A robot's tool flange turns under its wrist, and something has to end that turn before the hoses suffer. A 16 mm pin sticks out of the flange's rim. Its axis runs 65 mm below the underside of the wrist's base plate, our datum. The stop bolts to the base plate's front edge, 92 mm from the turning axis and 24.4 mm high, with two M10 at ±44 mm, 12.2 above the datum.

It needs a rubber buffer on each side for the pin: 20 mm diameter, 8 high, with an M6 stud 6 mm long. The motor can push with 2.5 kN. Should the control fail, the gripper and its carton, about 4 kg m² together, can arrive at 222 degrees a second. A sensor, with M5 screws 24 mm apart, is centred 32 mm to one side and 12 below the datum. Below lies the gripper, at −79 mm, and round it a ring of 127 mm inside radius rises to −43. 150 a year.

I make it one flat piece of 19.05 mm S355 plate, cut by laser: a broad head across the base plate's edge and a narrow tongue hanging into the pin's path.

The tongue is 14 mm wide, just enough for the two 6 mm studs to share one M6 hole drilled across it. It ends at −75 mm, 4 above the gripper, and its front is 111 mm from the axis, inside the ring. A narrow tongue also costs the wrist little of its turn.

2.5 kN at the buffers acts 16 mm below the point where the tongue widens, so 40 N m. With 19.05 × 14² / 6 = 620 mm³ that is 64 MPa. The flanks then spread to a head 112 mm wide, which takes the M10 screws 88 mm apart and the sensor's two threads.

The 64 MPa is for a push from rest. At full speed, 3.9 rad/s, the gripper brings 4 × 3.9² / 2 = 30 J. While a buffer gives half its height, 4 mm, the motor may still push, and adds 2500 × 0.004 = 10 J. The buffer takes that like a spring, with a peak of 2 × 40 / 0.004 = 20 kN. By the sum above that is about 515 MPa in the tongue, far above the 345 at which this plate yields, and 20 kN is also where the tongue gives way fully: 19.05 × 14² / 4 × 345 / 16. So a crash can bend the tongue, though it still stops the pin: each millimetre that it bends there takes another 20 J, and the motor adds only 2.5. After a crash the stop and its buffers are replaced, and a bent stop is never straightened.

Drilling, tapping and paint finish it.

The model, in FreeCAD:

```python
"""Wrist stop."""

import math
import FreeCAD as App
import Part
from FreeCAD import Vector

T19 = 19.05
T25 = 25.4
FACED = 1  # taken off a seat after welding
METRIC = {4: (0.7, 4.5, 8, 7, 3), 5: (0.8, 5.5, 10, 8.5, 4), 6: (1, 6.6, 11, 10, 5), 8: (1.25, 9, 14.5, 13, 6), 10: (1.5, 11, 17.5, 16, 8),
          12: (1.75, 13.5, 20, 18, 10), 16: (2, 17.5, 26, 24, 14), 20: (2.5, 22, 33, 30, 17), 25: (1.5,), 32: (1.5,)}
SWITCH_HOLES = 12
WRIST_BASE_T = T25 - FACED
WRIST_OUTPUT_H = 55
TOOL_H = 24
STOP_PIN_Z = 14
WRIST_STOP_HALF, TONGUE_W, WRIST_STOP_SCREW, WRIST_BUFFER, WRIST_SENSOR = 56, 14, 44, (20, 8, 6, 6), (32, -12)
TONGUE_Z = STOP_PIN_Z - TOOL_H - WRIST_OUTPUT_H
X, Z = Vector(1, 0, 0), Vector(0, 0, 1)
SIDES = (-1, 1)


def outline(*corners):
    """A polygon; the third number rounds that corner."""
    points = [Vector(x, y, 0) for x, y, radius in corners]
    arcs = []
    for i, (x, y, radius) in enumerate(corners):
        corner = points[i]
        back = (points[i - 1] - corner).normalize()
        ahead = (points[(i + 1) % len(points)] - corner).normalize()
        inward = (back + ahead).normalize()
        angle = back.getAngle(ahead) / 2
        setback = radius / math.tan(angle)
        middle = corner + inward * (radius / math.sin(angle) - radius)
        arcs.append((corner + back * setback, middle, corner + ahead * setback))
    edges = []
    for i, arc in enumerate(arcs):
        edges.append(Part.Arc(*arc).toShape())
        edges.append(Part.LineSegment(arc[2], arcs[(i + 1) % len(arcs)][0]).toShape())
    return Part.Face(Part.Wire(edges))


def drilled(diameter, depth, place, way=Z):
    """The room of a hole that goes in at a place, against the way its face looks."""
    return Part.makeCylinder(diameter / 2, depth, place, way * -1)


def clearance(size, depth, place):
    return drilled(METRIC[size][1], depth, place)


def mirrored(*corners):
    """Corners of the right half of an outline, and then those of the left."""
    return [*corners, *[(-x, *rest) for x, *rest in corners[::-1]]]


def make_wrist_stop():
    """x runs across the wrist and y up from the base plate's underside; z = 0 lies on that plate's front edge. Its tongue hangs in the way of the flange's pin, with a buffer on each side."""
    half, tongue, reach = WRIST_STOP_HALF, TONGUE_W / 2, WRIST_BUFFER[0] / 2
    stop = outline(*mirrored((tongue, TONGUE_Z - reach, 3), (tongue, TONGUE_Z + reach + 6, 6), (half, -22, 6), (half, WRIST_BASE_T, 3))).extrude(Z * T19)
    holes = [clearance(10, T19, Vector(s * WRIST_STOP_SCREW, WRIST_BASE_T / 2, T19)) for s in SIDES]
    holes += [drilled(5, T19, Vector(WRIST_SENSOR[0] + s * SWITCH_HOLES, WRIST_SENSOR[1], T19)) for s in SIDES]
    holes.append(drilled(6, TONGUE_W, Vector(tongue, TONGUE_Z, T19 / 2), X))
    return stop.cut(holes)


result = make_wrist_stop()
Part.show(result)
```
